This is the base sheet of a wheeled hospital robot, on which its tube frame is set out and welded. Five a year. Datum: the robot's centre, x to the right, y to the rear, in mm.

- Carries 20 mm square posts centred at (±189, ±214), side tubes at x ±189, which run from y -204 to 80 and stop ahead of the drives, and cross tubes at y -160, 70 and 214. Beside the drives, two upright 5 mm plates join the last two cross tubes.
- Stays inside the skins: |x| under 199, |y| under 224. In front, the side skins turn in as far as |x| 180, between y -224 and -225, and a nose narrows from |x| 185 at y -225 to |x| 49 at y -277.
- Passes M10 castor stems at (±160, -202) and (0, -225). A separate plate above takes their load.
- Seats two M6 weld nuts with 8 mm pilots at (0, -160) and (0, 70), each pulled up with 160 N.
- Lets two drive units in from below. Their 60 mm motors stand at (-76, 130) and (76, 170). Their 72 mm housings lie across at y 150, from |x| 98 to 184.
- A battery tray above covers |x| up to 174, y -181 to 81.
- Wiped indoors with disinfectant; light weight matters.

The plate ties the frame's feet together and places them, while the tubes and, past the side tubes' ends, the two upright plates carry the load, so 1.5 mm stainless 304 is enough. It welds to the frame and stands disinfectant. Laser cutting puts every hole and edge in one flat blank without tooling.

The outline follows the skins 1 mm inside them, and 3 mm inside the nose's tip. Two stepped bays at the rear admit the drives. The motors stand at different y, but one mirrored bay from y 97 to 204 takes either with at least 3 mm to spare. The step at |x| 112 keeps more floor ahead of the housings, which start at y 114.

A 348 × 200 mm window lies wholly under the battery tray and saves 348 × 200 × 1.5 mm³ of steel, about 0.8 kg. Its 15 mm corners avoid sharp notches. The castor holes are 11 mm; the 8 mm holes centre the weld nuts.

The model, in FreeCAD:

```python
"""Floor plate."""

import FreeCAD as App
import Part
from FreeCAD import Vector

CLEAR = {3: 3.4, 4: 4.5, 5: 5.5, 6: 6.6, 8: 9, 10: 11}  # ISO 273 medium
HALF_W, HALF_L = 200, 225
SKIN = 1
SIDE_FLANGE = 20
NOSE_DEPTH = 52
NOSE_FLAT = 49
TUBE = 20
POST_X, POST_Y = HALF_W - SKIN - TUBE / 2, HALF_L - SKIN - TUBE / 2
INNER_X, INNER_Y = POST_X - TUBE / 2, POST_Y - TUBE / 2
FLOOR_T = 1.5
BATTERY_RAIL_Y = (-160, 70)
WELD_NUT_HOLE = 8
BAY_X, BAY_AHEAD = (40, 112), (53, 38)  # the drives rise through the floor: where motor's and housing's openings begin, and how far they reach ahead of the axle
AXLE_Y = 150
CASTORS = [(-160, -202), (160, -202)]
MIDDLE_CASTOR = (0, -225)


def round_corners(solid, r):
    return solid.makeFillet(r, [e for e in solid.Edges if e.BoundBox.ZLength > FLOOR_T / 2])


def outline(corners):
    points = [Vector(x, y, 0) for x, y in corners]
    return Part.Face(Part.makePolygon(points + points[:1]))


def mirrored(half):
    """The corners of a symmetric outline, from those of its right half."""
    return [*half, *((-x, y) for x, y in reversed(half))]


x, y = HALF_W - SKIN - 1, HALF_L - SKIN - 1
bay = [(x, BAY_AHEAD[1]), (BAY_X[1], BAY_AHEAD[1]), (BAY_X[1], BAY_AHEAD[0]), (BAY_X[0], BAY_AHEAD[0])]
face = outline(mirrored([(NOSE_FLAT, 3 - HALF_L - NOSE_DEPTH), (HALF_W - SIDE_FLANGE - 2, -y), (x, -y), *((u, AXLE_Y - v) for u, v in bay),
                         (BAY_X[0], INNER_Y), (x, INNER_Y), (x, y)]))
part = round_corners(face.extrude(Vector(0, 0, FLOOR_T)), 2)

# the batteries and their tray cover this window
width, length = 2 * INNER_X - 10, BATTERY_RAIL_Y[1] - BATTERY_RAIL_Y[0] - TUBE - 10
window = Part.makeBox(width, length, FLOOR_T + 2, Vector(-width / 2, sum(BATTERY_RAIL_Y) / 2 - length / 2, -1))
part = part.cut(round_corners(window, 15))

for x, y in [*CASTORS, MIDDLE_CASTOR]:
    part = part.cut(Part.makeCylinder(CLEAR[10] / 2, FLOOR_T + 2, Vector(x, y, -1)))
for y in BATTERY_RAIL_Y:
    part = part.cut(Part.makeCylinder(WELD_NUT_HOLE / 2, FLOOR_T + 2, Vector(0, y, -1)))

result = part
Part.show(result)
```
